The lower half of an electric gripper's case sits on a turntable and houses the controller board. Datum: table axis at the table's top. The table has a 19.95 mm pilot, 1.5 high, four M3 threads on a 20 mm radius at 0, 90, 180 and 270 degrees, and a central hole where a 2 mm cable comes up; the cable must get out sideways and plug into an M8 x 0.5 panel socket on the +x side. The board is 46 x 44 x 1.6 with 3.5 mm corner radii and M2.5 holes at (±19.5, ±18.5), and has parts 2 mm below it and 11 above. The 56 mm square upper half joins at height 30 with M3 screws at (±25, ±24.5), and its motor, 42.3 mm square, hangs down to height 25.5, and the motor's encoder, 22 mm across, to height 14 in the middle. A sensor lead enters from +y. The gripper carries 0.5 kg. Make 20 a year.

At this number a case with a pocket, fine threads and a fitted pilot is best milled from solid 6061. It is 56 mm square and 30 high, to match the upper half.

The 49 x 48 pocket leaves a 6.5 mm floor. Four corner pads, 3 mm high, lift the board clear of its lower parts and put its top at 11.1, 2.9 mm under the encoder. The board's 11 mm parts reach 22.1, so they must stand outside the encoder's 22 mm circle, where they clear the motor by 3.4 mm. The pads stay bare of anodising and earth the board. The pocket's 6 mm corners leave 1.7 mm of metal between it and the M3 threads for the upper half.

The floor takes the table screws with sunk heads, so they don't touch the board. Underneath are a 20 mm pilot seat, 2 deep, and a cable groove 5.5 wide and 5 deep. The groove leaves at 26 degrees, between a table screw and a board screw, and clears the first's head by 3 mm.

The +x wall is 3.5 mm thick, seven turns for the socket.

The model, in CadQuery:

```python
"""Gripper base."""

import math
import cadquery as cq


def corners(a, b):
    return [(i * a, j * b) for i in (-1, 1) for j in (-1, 1)]


def ring_of(radius, count, start=0):
    return [(radius * math.cos(math.radians(start + 360 * k / count)), radius * math.sin(math.radians(start + 360 * k / count))) for k in range(count)]


PITCH = {2: 0.4, 2.5: 0.45, 3: 0.5, 4: 0.7, 6: 1}
CLEARANCE = {2: 2.4, 2.5: 2.9, 3: 3.4, 4: 4.5, 6: 6.6}
COUNTERBORE = {2: 4.2, 2.5: 5, 3: 6, 4: 8, 6: 11}
SINK = {2: 2, 2.5: 2.7, 3: 3.2, 4: 4.4, 6: 3.5}  # M6 for button heads
LEAD_IN = 0.4
M3_TAP = 7.5
BOARD_SCREWS = corners(19.5, 18.5)
ROOM_LENGTH, ROOM_WIDTH, ROOM_CORNER, PAD, PAD_HIGH = 49, 48, 6, 8, 3  # the bare pads meet only the board's earth
PANEL = 6
SOCKET_THREAD = 8
TABLE_PILOT_D = 20
TABLE_SCREWS = ring_of(20, 4)
GRIPPER_SIZE = 56
GRIPPER_CORNER = 1.5
GRIPPER_FLOOR = 6.5
GRIPPER_SEAM = 30
GRIPPER_SCREWS = corners(25, 24.5)
GRIPPER_SEAT, GRIP_WAY_DEEP = 2, 5
GRIP_PROBE_WAY = (16, 24)
GRIP_SOCKET = (13, 20)
GRIP_WAY_ANGLE = 26


def rounded_block(length, width, corner, bottom, top):
    return (
        cq.Workplane("XY", origin=(0, 0, bottom))
        .box(length, width, top - bottom, centered=(True, True, False))
        .edges("|Z")
        .fillet(corner)
    )


def board_room(top, deep):
    """The pocket of a controller board, with a pad in each corner."""
    floor = top - deep
    room = rounded_block(ROOM_LENGTH, ROOM_WIDTH, ROOM_CORNER, floor + PAD_HIGH, top)
    between_pads = rounded_block(ROOM_LENGTH, ROOM_WIDTH - 2 * PAD, ROOM_CORNER, floor, top).union(
        rounded_block(ROOM_LENGTH - 2 * PAD, ROOM_WIDTH, ROOM_CORNER, floor, top)
    )
    return room.union(between_pads)


def level(z):
    return cq.Workplane("XY", origin=(0, 0, z))


side = GRIPPER_SIZE / 2
pilot = TABLE_PILOT_D / 2

# A fitting bore with its lead-in.
seat = (
    cq.Workplane("XZ")
    .polyline([(0, 0), (pilot + LEAD_IN, 0), (pilot, LEAD_IN), (pilot, GRIPPER_SEAT), (0, GRIPPER_SEAT)])
    .close()
    .revolve(360, (0, 0, 0), (0, 1, 0))
)

# way of the cable that comes up through the table
cable_way = (
    cq.Workplane("XY")
    .transformed(rotate=(0, 0, GRIP_WAY_ANGLE))
    .center(side, 0)
    .slot2D(2 * side + 5.5, 5.5)
    .extrude(GRIP_WAY_DEEP)
)

socket = cq.Workplane("YZ", origin=(side, 0, 0)).center(*GRIP_SOCKET).circle(SOCKET_THREAD / 2).extrude(-PANEL)
probe_way = cq.Workplane("XZ", origin=(0, side, 0)).center(*GRIP_PROBE_WAY).circle(CLEARANCE[3] / 2).extrude(PANEL)

base = (
    rounded_block(GRIPPER_SIZE, GRIPPER_SIZE, GRIPPER_CORNER, 0, GRIPPER_SEAM)
    .cut(board_room(GRIPPER_SEAM, GRIPPER_SEAM - GRIPPER_FLOOR))
    .cut(seat)
    .cut(cable_way)
    .copyWorkplane(level(GRIPPER_FLOOR))
    .pushPoints(TABLE_SCREWS)
    .cboreHole(CLEARANCE[3], COUNTERBORE[3], SINK[3], GRIPPER_FLOOR)
    .copyWorkplane(level(GRIPPER_FLOOR + PAD_HIGH))
    .pushPoints(BOARD_SCREWS)
    .hole(2.5, GRIPPER_FLOOR + PAD_HIGH)
    # Blind threads, drilled three pitches deeper.
    .copyWorkplane(level(GRIPPER_SEAM))
    .pushPoints(GRIPPER_SCREWS)
    .hole(3, M3_TAP)
    .copyWorkplane(level(GRIPPER_SEAM))
    .pushPoints(GRIPPER_SCREWS)
    .hole(3 - PITCH[3], M3_TAP + 3 * PITCH[3])
    .cut(socket)
    .cut(probe_way)
)

result = base
```
